Users refill a window robot's water tank through an opening in its clear dome, and this plug closes it. The opening has round ends, 24 mm long and 11 mm wide, with a chamfered mouth; its neck is 2.8 mm deep. Its centre is the datum. The dome's surface is gently curved, slopes at about 17° along the opening and is about 21 mm wide. On the pane the opening's long axis is upright. Wet fingers must be able to pull the plug out. The sprayer draws water from the tank by gravity, so air has to get in while the plug is shut. 60,000 a year.

The plug has to stretch into a rigid neck again and again, so it is silicone, compression moulded and parted in the cap, where flash can't spoil the seal.

Its stopper is 11.7 mm wide, 0.35 mm a side more than the neck. Just below the neck it swells to a 12.4 mm bead that snaps in behind the edge, then tapers to 10.4 mm to find the hole. It is hollow, with walls of about 2 mm, so that the bead can fold inward.

A cap of 33 x 17.5 mm, 1.5 mm thick, follows the dome's curve. From its upper end a 9 mm wide tab runs on, 0.3 mm clear of the surface, for a fingernail.

Air enters by a 1 mm groove under the cap and down the stopper. I put it at the end that is uppermost on the pane, where water reaches it last.

The part in FreeCAD (millimetres):

```python
"""Fill plug, drawn in its place on the robot.

The opening's centre, the datum, lies at X -21.5, Y -62, Z 67.2. Y points up the pane and Z away from the glass.
"The face" is the dome's surface, carried on past the dome's ends.
"""

import math
import FreeCAD as App
import Part
from FreeCAD import Vector

FACE_Z = 82.4
CROWN_R = 115.0
FLANK_R = 190.0
CROWN_ANGLE = 22.5
BEVEL_Z = 54.0
GAUGE = (-21.5, -79.0)
PLUG_Y, PLUG_L, PLUG_W, PLUG_T, TAB_W, TAB_END = -62.0, 33.0, 17.5, 1.5, 9.0, -38.5
FILLER_L, FILLER_W, FILLER_DEPTH, STOPPER_GRIP, STOPPER_TIP, STOPPER_RAMP = 24.0, 11.0, 2.8, 0.35, 10.4, 30


def rectangle(x0, x1, y0, y1):
    return Part.makePolygon([Vector(x0, y0, 0), Vector(x1, y0, 0), Vector(x1, y1, 0), Vector(x0, y1, 0), Vector(x0, y0, 0)])


def oblong(at, length, width):
    x, y = at
    r, s = width / 2, (length - width) / 2
    a, b = Vector(x + r, y - s, 0), Vector(x + r, y + s, 0)
    c, d = Vector(x - r, y + s, 0), Vector(x - r, y - s, 0)
    return Part.Wire([
        Part.LineSegment(a, b).toShape(),
        Part.Arc(b, Vector(x, y + s + r, 0), c).toShape(),
        Part.LineSegment(c, d).toShape(),
        Part.Arc(d, Vector(x, y - s - r, 0), a).toShape(),
    ])


def face_height(y, depth=0.0):
    """Height of the face at y, or of the surface that lies depth under it."""
    turn, y = math.radians(CROWN_ANGLE), abs(y)
    if y <= (CROWN_R - depth) * math.sin(turn):
        return FACE_Z - CROWN_R + math.sqrt((CROWN_R - depth) ** 2 - y ** 2)
    span = CROWN_R + FLANK_R
    return FACE_Z - CROWN_R + span * math.cos(turn) - math.sqrt((FLANK_R + depth) ** 2 - (span * math.sin(turn) - y) ** 2)


def under_face(depth):
    """All that lies more than depth under the face."""
    knee, end = (CROWN_R - depth) * math.sin(math.radians(CROWN_ANGLE)), 180

    def spot(y):
        return Vector(-120, y, face_height(y, depth))

    edges = [Part.Arc(spot(a), spot((a + b) / 2), spot(b)).toShape()
             for a, b in [(-end, -knee), (-knee, knee), (knee, end)]]
    edges += Part.makePolygon([spot(end), Vector(-120, end, -20), Vector(-120, -end, -20), spot(-end)]).Edges
    return Part.Face(Part.Wire(edges)).extrude(Vector(240, 0, 0))


def inlay(outline, outer, inner):
    """An outline's share of the layer between two depths under the face."""
    z0, z1 = BEVEL_Z - 4, FACE_Z + 4
    solid = Part.Face(outline).extrude(Vector(0, 0, z1 - z0))
    solid.translate(Vector(0, 0, z0))
    return solid.common(under_face(outer)).cut(under_face(inner))


def filler(rows):
    """An upright body through rows of (width, depth), each a copy of the filler's outline that lies parallel to the face."""
    (y0, z0), (y1, z1) = [(y, face_height(y)) for y in (PLUG_Y - FILLER_L / 3, PLUG_Y + FILLER_L / 3)]
    slope = math.atan2(z1 - z0, y1 - y0)
    straight = (FILLER_L - FILLER_W) / math.cos(slope)
    tilt = App.Rotation(Vector(1, 0, 0), math.degrees(slope))
    wires = []
    for width, depth in rows:
        wire = oblong((0, 0), straight + width, width)
        wire.Placement = App.Placement(Vector(GAUGE[0], PLUG_Y, (z0 + z1) / 2 - depth), tilt)
        wires.append(wire)
    return Part.makeLoft(wires, True, True)


x, cap_end = GAUGE[0], PLUG_Y + PLUG_L / 2
stopper, bead, crest = FILLER_W + 2 * STOPPER_GRIP, FILLER_W + 4 * STOPPER_GRIP, FILLER_DEPTH + 0.7
tip = crest + (bead - STOPPER_TIP) / 2 / math.tan(math.radians(STOPPER_RAMP))

left, right = x - TAB_W / 2, x + TAB_W / 2
tab_start, tab_round = cap_end - TAB_W / 2, TAB_END - TAB_W / 2
tab = Part.Wire(
    Part.makePolygon([Vector(left, tab_round, 0), Vector(left, tab_start, 0),
                      Vector(right, tab_start, 0), Vector(right, tab_round, 0)]).Edges
    + [Part.Arc(Vector(right, tab_round, 0), Vector(x, TAB_END, 0), Vector(left, tab_round, 0)).toShape()])

plug = inlay(oblong((x, PLUG_Y), PLUG_L, PLUG_W), -PLUG_T, 0)
plug = plug.fuse(inlay(tab, -PLUG_T - 0.6, -0.3)).removeSplitter()
# Hollow stopper with a tapered tip, a bead behind the filler's neck, and a groove that lets air into the tank
plug = plug.fuse(filler([(stopper, -0.6), (stopper, FILLER_DEPTH + 0.05), (bead, FILLER_DEPTH + 0.2), (bead, crest), (STOPPER_TIP, tip)])).removeSplitter()
plug = plug.cut(filler([(FILLER_W - 3.6, 0.5), (FILLER_W - 3.2, tip + 0.5)]))
plug = plug.cut(inlay(rectangle(x - 0.5, x + 0.5, PLUG_Y + FILLER_L / 2 - 0.7, cap_end + 1), -0.3, tip + 1))

result = plug
Part.show(result)
```
